- Four of these hold up the top ring of a floor-cleaning robot's housing; 6,000 a year.
- Datum: the upper face of a 4 mm deck plate, which has a 5.5 mm hole at each post.
- Below the deck, in line with the hole, stands another post. Its end touches the deck's underside and has an M5 thread 12 mm deep. The new part must clamp the deck to it.
- The ring's seat lies 128.5 mm above the datum. It is a 12 mm boss, 2.1 mm thick under the head of an M4 × 10 screw.
- Someone leaning on the housing's edge can put 300 N straight down on one post.
- Indoors, with occasional drips of water.

The part is a strut with a thread at each end, so I turn it from 10 mm bright aluminium bar and leave the outside as drawn, but for two flats. That fits under the 12 mm boss.

The foot is an M5 stud, 12 mm long. It passes the 4 mm deck and enters the lower post by 8 mm. The shoulder above it clamps the deck, so no separate screw or nut is needed. The thread stops 2 mm short of the shoulder, inside the deck's hole, so the shoulder seats flat.

On a post that is smooth and round all over, a spanner couldn't tighten the shoulder onto the deck. So this one has two milled flats, 8 mm across and 8 mm long, starting 15 mm below the head, clear of the M4 thread.

The head has an M4 thread 10 mm deep. The screw reaches 7.9 mm into it below the 2.1 mm seat.

Standing free at the top, a 10 mm bar 128.5 mm long buckles at π² × 69,000 × 491 / (4 × 128.5²) = 5,060 N, far above the 300 N. Even if the flats ran along its whole length, their 332 mm⁴ in place of 491 would leave 3,420 N.

The part in CadQuery (millimetres):

```python
"""Upper post. z = 0 is the tip of its stud; the deck's upper face, the datum, lies at z = 12."""

import cadquery as cq

WALL = 2.5
LEDGE_Z = 311
FRAME_TOP = LEDGE_Z - WALL
POST_TOP = FRAME_TOP - 2
DECK_Z = 174
DECK_T = 4
DECK = DECK_Z + DECK_T
PITCH = {4: 0.7}

STUD_D, STUD_L = 5, 12
POST_D, POST_L = 10, POST_TOP - DECK
LENGTH = STUD_L + POST_L
EDGE = 0.5
TAP, TAP_DEPTH = 4, 10

FLATS_W, FLATS_L = 8, 8  # for an 8 mm spanner
FLATS_TOP = 12 + POST_TOP - DECK - 15  # clear of the M4 thread


def tapped_hole(size, depth):
    """A threaded hole down from the post's top, with its core drilled three pitches deeper."""
    core, end = (size - PITCH[size]) / 2, depth + 3 * PITCH[size]
    return (
        cq.Workplane("XZ")
        .polyline([
            (0, LENGTH),
            (size / 2, LENGTH),
            (size / 2, LENGTH - depth),
            (core, LENGTH - depth),
            (core, LENGTH - end),
            (0, LENGTH - end - 0.6 * core),
        ])
        .close()
        .revolve(360, (0, 0, 0), (0, 1, 0))
    )


def make_upper_post():
    stud = cq.Workplane("XY").circle(STUD_D / 2).extrude(STUD_L).faces("<Z").chamfer(EDGE)
    post = (
        cq.Workplane("XY", origin=(0, 0, STUD_L))
        .circle(POST_D / 2)
        .extrude(POST_L)
        .faces("<Z or >Z")
        .chamfer(EDGE)
    )
    flats = (
        cq.Workplane("XY", origin=(0, 0, FLATS_TOP - FLATS_L / 2))
        .pushPoints([(0, side * (FLATS_W / 2 + 2)) for side in (1, -1)])
        .box(12, 4, FLATS_L)
    )
    return post.union(stud).cut(tapped_hole(TAP, TAP_DEPTH)).cut(flats)


result = make_upper_post()
```
